Design the catch that keeps a plug-on wing from sliding off its body; a tube and a pin carry all other loads. Distances run outward from the seam, heights from a plane 7.5 mm above the root chord. The body's end rib fills the 3 mm inboard of the seam and has a slot 14.8 mm wide, from -2 to +3.05 mm. The wing's root rib fills the 3 mm outboard; its slot is as wide but reaches +4.45 mm, and on each side, 18.5 mm from the middle, it has a mortise 4.1 mm wide, from -0.05 to +6.55 mm. The upper skin, about 15 mm up, has an opening of 31 × 9 mm centred 8.5 mm out. The catch stays in the wing, clicks home by itself and is freed by a thumb. It must hold 40 N. 60 a year are needed.

It has to click and be pressed free many times, so I make it a spring leaf in one piece with its button. PETG bends without cracking, and printing it flat lays the layers along the leaf.

Two legs, 4 × 6.5 mm, are bonded in the root rib's mortises and carry a crossbar 50 mm outboard of the seam. From there a leaf 30 mm wide and 3 mm thick runs back between them and ends in a 14 mm tongue through both slots. Its barb is 1.4 mm high, with a ramp in front and an upright face 0.4 mm behind the end rib, so a pull can't cam it out. At 40 N it bears with about 2 MPa. A square tip would have only 0.05 mm of room under the top of the body's slot, less than a print's error, and could butt against the end rib instead of clicking home. So I chamfer the tongue's upper front edge by 1 mm, which gives the tip 1.05 mm.

To free it, the barb must drop 1.35 mm, and the slot has 2 mm below. The legs bend along with the leaf, so that takes about 4 N on the button and bends the leaf's root to 4 MPa. The button stands 0.8 mm above the skin, so the thumb finds it. But the leaf tilts by 2° as it bends, which leans the button's top 0.5 mm inboard. That would use up the whole of a 0.5 mm gap, such as it has on its other sides, and the button could jam in the skin's opening. So its inboard face stands 1 mm clear, and 0.5 mm is left when it is pressed.

The part in CadQuery (millimetres):

```python
"""Right wing lock. A spring leaf between two legs. Its barb clicks behind the end rib; the button presses it free.

x runs aft from the middle of the lock, y outward from the aircraft's centre line, with the seam at 188, and z up from the plane 7.5 above the root chord.
"""

import cadquery as cq

PLANFORM = [
    (0, 0, 361, 58, 4.5, 0),
    (95, 9, 352, 53, 4.5, 0),
    (188, 23, 333, 42, 4.3, 0),
    (270, 43, 305, 30, 3.7, 0),
    (350, 67, 268, 21.5, 3, 0.2),
    (440, 97, 251, 16.6, 2.5, 0.6),
    (540, 132, 262, 14.4, 2.2, 1.1),
    (1000, 292, 395, 9.6, 1.5, 3.6),
]
SEAM_Y = 188
EDGE = 0.6  # half the thickness of the trailing edge
PLY = 3
END_Y = SEAM_Y - PLY
LOCK_X, LOCK_Z, LOCK_T, LOCK_L, LOCK_W = 167, 7.5, 3, 50, 30
LOCK_TONGUE, LOCK_LEG, LOCK_SLIT, LOCK_BARB = 14, 4, 1.5, 1.4
LOCK_LEG_H, LOCK_PLAY = 6.5, 0.4
BUTTON_Y, BUTTON_W = 196.5, 8
TIP_CHAMFER, BUTTON_LEAN = 1, 0.5  # leads the tongue into the body's slot; how far the pressed button's top leans inboard


def solve(f, lo, hi):
    """Where f, which rises from lo to hi, passes zero."""
    for _ in range(26):
        lo, hi = (lo, (lo + hi) / 2) if f((lo + hi) / 2) > 0 else ((lo + hi) / 2, hi)
    return (lo + hi) / 2


def fair_slopes(column):
    """Slopes of a batten through one column of the planform: level at the centre line, straight along the taper."""
    widths = [b[0] - a[0] for a, b in zip(PLANFORM, PLANFORM[1:])]
    rates = [(b[column] - a[column]) / w for a, b, w in zip(PLANFORM, PLANFORM[1:], widths)]
    slopes = [0, *rates[1:], rates[-1]]
    for k in list(range(1, len(PLANFORM) - 2)) * 20:
        left, right = widths[k - 1], widths[k]
        slopes[k] = (right * (3 * rates[k - 1] - slopes[k - 1]) + left * (3 * rates[k] - slopes[k + 1])) / (2 * (left + right))
    return slopes


def station(y):
    """Leading edge, trailing edge, thickness, camber and drop at y."""
    k = min(sum(row[0] <= abs(y) for row in PLANFORM), len(PLANFORM) - 1)
    a, b = PLANFORM[k - 1], PLANFORM[k]
    width = b[0] - a[0]
    t = (abs(y) - a[0]) / width
    values = []
    for c in range(1, 6):
        slopes = fair_slopes(c)
        values.append((1 - t) ** 2 * ((1 + 2 * t) * a[c] + t * width * slopes[k - 1])
                      + t * t * ((3 - 2 * t) * b[c] + (t - 1) * width * slopes[k]))
    return values


def contour(s, y, face):
    """x and z on the upper (1) or lower (-1) face, at s squared of the chord: NACA four-digit thickness on a reflexed mean line."""
    nose, tail, thick, camber, drop = station(y)
    c = s * s
    half = 5 * thick * (0.2969 * s - 0.126 * c - 0.3516 * c**2 + 0.2843 * c**3 - 0.1036 * c**4) + EDGE * c
    return nose + (tail - nose) * c, face * half + (1 - c) * (camber * c * (0.85 - c) / 0.1155 - drop)


def skin_z(x, y, face):
    return contour(solve(lambda s: contour(s, y, face)[0] - x, 0, 1), y, face)[1]


def on_skin(x, y, face):
    """The tangent plane of the outer surface, z outward."""
    point = lambda dx, dy: cq.Vector(x + dx, y + dy, skin_z(x + dx, y + dy, face))
    normal = (point(1, 0) - point(-1, 0)).cross(point(0, 1) - point(0, -1)).normalized() * face
    return cq.Plane(origin=point(0, 0), normal=normal)


def block(x0, x1, y0, y1, height, z=0):
    """A box between four sides, standing on z."""
    return cq.Workplane("XY").box(x1 - x0, y1 - y0, height, centered=False).translate((x0, y0, z))


half, root, tip = LOCK_W / 2, SEAM_Y + LOCK_L, END_Y - 6
outer = half + LOCK_SLIT + LOCK_LEG

legs = block(-outer, outer, root, root + 8, LOCK_LEG_H)
for x in (-outer, outer - LOCK_LEG):
    legs = legs.union(block(x, x + LOCK_LEG, SEAM_Y, root, LOCK_LEG_H))

leaf = block(-half, half, BUTTON_Y - BUTTON_W / 2, root, LOCK_T).union(
    block(-LOCK_TONGUE / 2, LOCK_TONGUE / 2, tip, root, LOCK_T)
)
barb = (
    cq.Workplane("YZ")
    .polyline([
        (tip, LOCK_T),
        (END_Y - LOCK_PLAY, LOCK_T),
        (END_Y - LOCK_PLAY, LOCK_T + LOCK_BARB),
        (END_Y - 1.8, LOCK_T + LOCK_BARB),
    ])
    .close()
    .extrude(LOCK_TONGUE / 2, both=True)
)
part = legs.union(leaf).union(barb)
part = part.edges("<Y").edges(">Z").chamfer(TIP_CHAMFER)

button = (
    block(-half, half, BUTTON_Y - BUTTON_W / 2 + BUTTON_LEAN, BUTTON_Y + BUTTON_W / 2, 15, LOCK_T)
    .edges("|Z")
    .fillet(2)
)
above_skin = (
    cq.Workplane(on_skin(LOCK_X, BUTTON_Y, 1))
    .rect(200, 200)
    .extrude(50)
    .translate((-LOCK_X, 0, 0.8 - LOCK_Z))
)

result = part.union(button).cut(above_skin)
```
